- A hollow pivot on the undriven side of a robot's shoulder, and another on its elbow. The harness passes through it.
- Datum: the housing's machined face, z = 0, outward positive.
- Housing: 78 mm bore; six M4 threads, 7 mm deep, on a 96 mm circle.
- Swinging cheek: its inner face is at z = 7. It holds a 70 × 90 × 10 ball bearing between z = 8 and 18, which must be tight on the pivot.
- Inside, at the shoulder: a motor 48 mm across as far as the face, then 38 mm across to z = 17.
- A rubber grommet, 64 mm across with a 45° flared foot, goes in from the housing side. Pull from the arm must not draw it out.
- Radial load up to 1.5 kN.
- 1,600 a year.

Pilot, journal and bore must run true to each other, so this is a turned part, in 6061. The 77.94 mm pilot enters the housing by 4 mm. The journal is 70.01 mm, so that the bearing's inner ring grips it.

The gap to the cheek decides the flange: at 6.5 mm it leaves 0.5 mm. Screw heads can't stand out there, so they are sunk 4.3 mm, and an M4 × 8 still has 5.8 mm of thread.

The bore is 64 mm, which leaves 13 mm round the motor's narrow end for grommet and strands, and a 3 mm wall under the bearing. Bending there is about 1 MPa. Toward the housing the bore opens to 72 mm over a 45° cone. The grommet's foot wedges in it when the harness pulls.

CAD program (CadQuery, mm):

```python
"""Trunnion."""

import cadquery as cq

LEAD_IN = 0.5
SLIP = 0.02  # the pilot is three times so much under its bore
BEARING_GRIP = 0.01  # a bearing's journal is so much over size; a ball bearing's outer ring slides in an H7 seat
CLEARANCE = {3: 3.4, 4: 4.5, 5: 5.5, 6: 6.6, 8: 9, 10: 11}
HEAD = {3: 5.5, 4: 7, 5: 8.5, 6: 10, 8: 13, 10: 16}  # ISO 4762
JOINT_HALF = 44
SUPPORT_IN = -51
SUPPORT_BEARING = (70, 90, 10)  # 6814
TRUNNION_D, TRUNNION_FLANGE, TRUNNION_PILOT, TRUNNION_PCD = 108, 6.5, 78, 96
TRUNNION_BORE, TRUNNION_MOUTH = 64, 72

TRUNNION_SHOULDER, TRUNNION_SUNK, TRUNNION_CONE = -SUPPORT_IN - JOINT_HALF + 1, 4.3, (2, 6)
TRUNNION_END, JOURNAL_R = TRUNNION_SHOULDER + SUPPORT_BEARING[2], (SUPPORT_BEARING[0] + BEARING_GRIP) / 2
PILOT_R = (TRUNNION_PILOT - 3 * SLIP) / 2
FLANGE_R, BORE_R, MOUTH_R = TRUNNION_D / 2, TRUNNION_BORE / 2, TRUNNION_MOUTH / 2

# A half section in the XZ plane from corners (radius, z)
TRUNNION = [
    (MOUTH_R, -3),
    (MOUTH_R + 1, -4),
    (PILOT_R - LEAD_IN, -4),
    (PILOT_R, -4 + LEAD_IN),
    (PILOT_R, 0),
    (FLANGE_R - 0.3, 0),
    (FLANGE_R, 0.3),
    (FLANGE_R, TRUNNION_FLANGE - 1),
    (FLANGE_R - 1, TRUNNION_FLANGE),
    (JOURNAL_R + 2, TRUNNION_FLANGE),
    (JOURNAL_R + 2, TRUNNION_SHOULDER),
    (JOURNAL_R, TRUNNION_SHOULDER),
    (JOURNAL_R, TRUNNION_END - LEAD_IN),
    (JOURNAL_R - LEAD_IN, TRUNNION_END),
    (BORE_R + 1, TRUNNION_END),
    (BORE_R, TRUNNION_END - 1),
    (BORE_R, TRUNNION_CONE[1]),
    (MOUTH_R, TRUNNION_CONE[0]),
]

trunnion = cq.Workplane("XZ").polyline(TRUNNION).close().revolve(360, (0, 0), (0, 1))

# Clearance holes along z, counterbored for the sunk heads
result = (
    trunnion.copyWorkplane(cq.Workplane("XY", origin=(0, 0, TRUNNION_FLANGE)))
    .polarArray(TRUNNION_PCD / 2, 30, 360, 6)
    .cboreHole(CLEARANCE[4], HEAD[4] + 1, TRUNNION_SUNK)
)
```
